A vacuum lock for wafer cassettes needs a front that its door can seal against. Heights are from the middle of the mouth. Behind it is a 6061 box 380 mm wide, from 209 mm below to 406 mm above, whose cavity is 340 mm wide and runs from 179 mm below to 386 mm above. A flat door, 570 × 396 mm and centred on the mouth, slides up and then moves 4 mm inward to a plane 20 mm in front of the box. Cassette and hands need at least 290 × 300 mm clear. The seal is a 5.3 mm FKM cord that must stay put while the door is away. The surrounding cover has an opening 384 mm wide, from 241 mm below to 408 mm above, widened by a 472 mm circle about the mouth. Build 24 a year.

The door must close metal to metal on a flat face, so this is milled from 6061 plate, 20 mm thick, and welded to the box of the same alloy. The weld pulls the plate out of flat, so 1 mm is left on its front until then; the face is skimmed to its 20 mm and the groove cut after welding. The mouth is 322 × 338 mm with 22 mm corners.

The cord runs 12 mm outside the mouth. Its groove is a dovetail, 4 mm deep, 9.5 mm wide at the floor and 4.9 mm at the opening, which keeps a 5.3 mm cord in and squeezes it by a quarter. A 10 mm hole at the bottom lets the cutter in.

The weakest place is the wall above the mouth, with no box behind it. Air and the door's edge put about 10.6 kN on it across 340 mm, roughly 30 MPa.

A thin round flange, 464 mm across, fills the cover's circle. The top edge is bevelled, two shallow arcs are cut in the face, and there are two blind 8 mm holes.

The model, in build123d:

```python
"""Lock face. Heights (z) are from the floor, with the middle of the mouth at LOCK_Z; y = 0 is the front of the box, and the door is on the -y side."""

from functools import cache
from math import asin, degrees, hypot, radians, tan
from build123d import *

def grid(us, vs):
    return [(u, v) for u in us for v in vs]


def both(half, middle=0):
    return (middle - half, middle + half)


GROOVE_D = 4
DOVETAIL_W, DOVETAIL_ANGLE, DOVETAIL_ENTRY = 9.5, 60, 10  # a groove that keeps its cord: width at the floor, flank, the cutter's way in
LOCK_Z = 1269
LOCK_W = 380
LOCK_TOP = 1675
LOCK_LOW = 1030
LOCK_RING = 464
FACE_T, MOUTH_W, MOUTH_H, MOUTH_R, MOUTH_LAND, FACE_BEVEL, FACE_BEVEL_ANGLE = 20, 322, 338, 22, 12, 16, 30
MOUTH_SEAL = (MOUTH_W + 2 * MOUTH_LAND, MOUTH_H + 2 * MOUTH_LAND, MOUTH_R + MOUTH_LAND)
CUT = Mode.SUBTRACT
RIGHT = (1, 0, 0)
BACK = (0, 1, 0)
UP = (0, 0, 1)
ALONG = {"x": RIGHT, "y": BACK, "z": UP}
CENTRE = [(0, 0)]


def across(axis, level):
    return {"x": Plane.YZ.offset(level), "y": Plane.XZ.offset(-level), "z": Plane.XY.offset(level)}[axis]


def rounded(wide, high, radius, at=(0, 0)):
    return [(at[0] + a * wide / 2, at[1] + b * high / 2, radius) for a, b in ((-1, -1), (1, -1), (1, 1), (-1, 1))]


def outline(points):
    """A sketch through corners (u, v) or (u, v, radius)."""
    with BuildSketch() as sketch:
        Polygon(*[p[:2] for p in points], align=None)
        for radius in sorted({p[2] for p in points if len(p) > 2 and p[2]}):
            fillet([v for v in sketch.vertices() if any(p[2:] == (radius,) and hypot(v.X - p[0], v.Y - p[1]) < 1e-4 for p in points)], radius)
    return sketch.sketch


def prism(points, start, end, axis="z", mode=Mode.ADD):
    extrude(across(axis, start) * outline(points), end - start, dir=ALONG[axis], mode=mode)


def boss(diameter, start, end, at=CENTRE, axis="z", mode=Mode.ADD, bore=0):
    with BuildSketch() as sketch:
        with Locations(*at):
            Circle(diameter / 2)
            if bore:
                Circle(bore / 2, mode=CUT)
    extrude(across(axis, start) * sketch.sketch, end - start, dir=ALONG[axis], mode=mode)


def holes(diameter, start, end, at=CENTRE, axis="z"):
    boss(diameter, start, end, at, axis, CUT)


def band(wide, high, radius, width, start, end, at=(0, 0), axis="z", mode=Mode.ADD):
    """A band along a rounded rectangle: a seal, its groove, or a tube's wall."""
    with BuildSketch() as sketch:
        with Locations(at):
            RectangleRounded(wide + width, high + width, radius + width / 2)
            RectangleRounded(wide - width, high - width, radius - width / 2, mode=CUT)
    extrude(across(axis, start) * sketch.sketch, end - start, dir=ALONG[axis], mode=mode)


@cache
def make_lock_face():
    middle, seal_h = (0, LOCK_Z), MOUTH_SEAL[1]
    with BuildPart() as groove:  # a dovetail keeps the cord in while the door is down
        band(*MOUTH_SEAL, DOVETAIL_W, -FACE_T, GROOVE_D - FACE_T + 1, middle, "y")
        mouth = groove.faces().sort_by(Axis.Y)[0]
        chamfer(mouth.edges(), GROOVE_D / tan(radians(DOVETAIL_ANGLE)), GROOVE_D, reference=mouth)
        split(bisect_by=across("y", GROOVE_D - FACE_T))
    with BuildPart() as p:
        prism([(0, LOCK_LOW), (0, LOCK_TOP), (FACE_BEVEL * tan(radians(FACE_BEVEL_ANGLE)) - FACE_T, LOCK_TOP), (-FACE_T, LOCK_TOP - FACE_BEVEL), (-FACE_T, LOCK_LOW)],
              *both(LOCK_W / 2), "x")
        with BuildSketch(across("y", -FACE_T)):  # the round flange's line, above and below the seal
            start = degrees(asin((seal_h / 2 + 12) / (LOCK_RING / 2 - 2)))
            for turn in (0, 180):
                with BuildLine(mode=Mode.PRIVATE):
                    line = CenterArc(middle, LOCK_RING / 2 - 2, turn + start, 180 - 2 * start)
                SlotArc(line, 4)
        extrude(amount=-2, mode=CUT)
        with BuildSketch(across("y", 0)) as flange:
            with Locations(middle):
                Circle(LOCK_RING / 2)
                Rectangle(LOCK_W, LOCK_RING + 2)
            fillet([v for v in flange.vertices() if abs(abs(v.X) - LOCK_W / 2) < 1e-4 and abs(v.Y - LOCK_Z) < LOCK_RING / 2], 8.5)
        extrude(amount=6)
        prism(rounded(MOUTH_W, MOUTH_H, MOUTH_R, middle), -FACE_T, 0, "y", CUT)
        add(groove.part, mode=CUT)
        holes(DOVETAIL_ENTRY, -FACE_T, GROOVE_D - FACE_T, [(0, LOCK_Z - seal_h / 2)], "y")
        holes(8, -FACE_T, 8 - FACE_T, grid([0], both(seal_h / 2 + 18, LOCK_Z)), "y")
    return p.part


result = make_lock_face()
```
